Design the lower cover of a splash-proof servo, whose body is 40.5×20 mm and leaves 5.6 mm between the cover's joint face and the chassis floor. Measured down from that face, with x from the middle, a round-ended spigot of 38.44×17.34 enters 0.9 with a 0.5 mm O-ring round it; a 16 mm motor at x=−7.9 reaches 3.0, and its 8 mm end cap 4.0; a circuit board, which follows the spigot's outline from x=−2.2 to the +x end but clears the motor, ends at 1.7, with components 1 mm high under it that a 2 mm foam pad on a 0.2 mm film must press upward. At the +x end the lead leaves through a rubber grommet, which fills a 5.6 mm wide notch in the spigot and the wall above; this part's joint face closes the notch and squeezes the grommet from 2.8 to 2.4 mm high. Four M2 button-head screws, plain under the head, on 35.8×15.6, with heads 3.5×1.3 seated at 3.8 and a 2×0.5 O-ring under each, clamp the whole body through this part, and nothing may stand proud below. We build 5,000 a year.

Clamping force, sealing faces and a thin floor all meet in this part, so it is milled from 6061-T6 and anodised. At 5.2 mm high it leaves 0.4 mm above the chassis floor.

The well goes down to a 0.9 mm floor, which gives the motor's end cap 0.3 mm of air. Round it, a ledge lies 0.1 mm under the board's edge, so the board cannot drop off its seat.

The joint's O-ring lies in a rebate 0.65 wide and 0.4 deep, a 20% squeeze. That leaves only 0.35 mm of wall outside it at the ends, the price of so long a spigot in a 40.5 mm body.

Screw recesses are 1.4 deep, so the 1.3 mm heads stay inside. They run out through the corners. Each small ring sits in a 2.8 mm counterbore, and the head bears on metal round it, so the joint does not relax with the rubber.

The part in CadQuery (millimetres):

```python
"""Bottom cover. z counts up from its underside, so the joint face lies at z = 5.2; x and y count from the middle."""

from math import sqrt
import cadquery as cq

LENGTH, WIDTH = 40.5, 20
LOWER_JOINT_Z = 5.2
LEAD_END_R = 3
MOTOR_END_BEVEL = 1.8
BASE_CHAMFER = 0.9
OUTPUT_X = 11
SCREW_PITCH, RECESS_D, RECESS_DEPTH = (35.8, 15.6), 4, 1.4
SCREW_D = 2
SCREW_HOLE_D = 2.1
CHAMBER_L = 38.5
CHAMBER_W = 17.4
SPIGOT_H = 0.9
REBATE_W = 0.65
REBATE_DEPTH = 0.4
SCREW_SEAL_SEAT_D = SCREW_D + 2 * REBATE_DEPTH  # the ring grips the shank, and the head bears on metal round it


def stage(module, small, large):
    """Pitch diameters of a pinion and its wheel."""
    return module * small, module * large


def centres(pinion, wheel):
    return (pinion + wheel) / 2


MOTOR_PINION, WHEEL_1 = stage(0.3, 9, 47)  # the gears serve here only to place the motor
PINION_3, OUTPUT_GEAR = stage(0.5, 11, 31)
CENTRE_X = OUTPUT_X - centres(PINION_3, OUTPUT_GEAR)
MOTOR_X = CENTRE_X - centres(MOTOR_PINION, WHEEL_1)
FLOOR_T, LEDGE_W, MOTOR_WELL_D = 0.9, 0.7, 16.4
BOARD_T = 0.8
BOARD_PLAY = 0.1
BOARD_TOP_Z = LOWER_JOINT_Z - SPIGOT_H
BOARD_Z = BOARD_TOP_Z - BOARD_T
LEDGE_Z = BOARD_Z - BOARD_PLAY


def level(z):
    return cq.Workplane("XY", origin=(0, 0, z))


def four(pitch):
    """The corners of a hole pattern, in turn."""
    return [(i * pitch[0] / 2, j * pitch[1] / 2) for i, j in ((-1, -1), (-1, 1), (1, 1), (1, -1))]


CORNERS = four(SCREW_PITCH)
RECESSES = list(zip(four([pitch + RECESS_D for pitch in SCREW_PITCH]), (45, -45, 45, -45)))  # each runs out through its corner


def chamber(floor, grow=0.0):
    """Room of the chamber's plan, from the floor up to the joint."""
    return level(floor).slot2D(CHAMBER_L + 2 * grow, CHAMBER_W + 2 * grow).extrude(LOWER_JOINT_Z - floor)


def well():
    """The cover's deepest pocket: room for the motor and for the parts under the board."""
    motor = level(FLOOR_T).center(MOTOR_X, 0).circle(MOTOR_WELL_D / 2).extrude(LOWER_JOINT_Z - FLOOR_T)
    return chamber(FLOOR_T, -LEDGE_W).union(motor)


# Plan of the cover: round at the lead's end (+x), bevelled at the motor's (-x)
cover = (
    cq.Workplane("XY")
    .box(LENGTH, WIDTH, LOWER_JOINT_Z, centered=(True, True, False))
    .edges("|Z and <X").chamfer(MOTOR_END_BEVEL)
    .edges("|Z and >X").fillet(LEAD_END_R)
    .faces("<Z").edges().chamfer(BASE_CHAMFER)
)
for middle, angle in RECESSES:
    cover = cover.cut(level(0).center(*middle).slot2D((1 + sqrt(2)) * RECESS_D, RECESS_D, angle).extrude(RECESS_DEPTH))
for d, depth in ((SCREW_SEAL_SEAT_D, RECESS_DEPTH + REBATE_W), (SCREW_HOLE_D, LOWER_JOINT_Z)):
    cover = cover.cut(level(0).pushPoints(CORNERS).circle(d / 2).extrude(depth))

# Seal rebate, seat of the spigot down to the ledge under the board, and well
cover = cover.cut(chamber(LOWER_JOINT_Z - REBATE_DEPTH, REBATE_W)).cut(chamber(LEDGE_Z)).cut(well())

result = cover
```
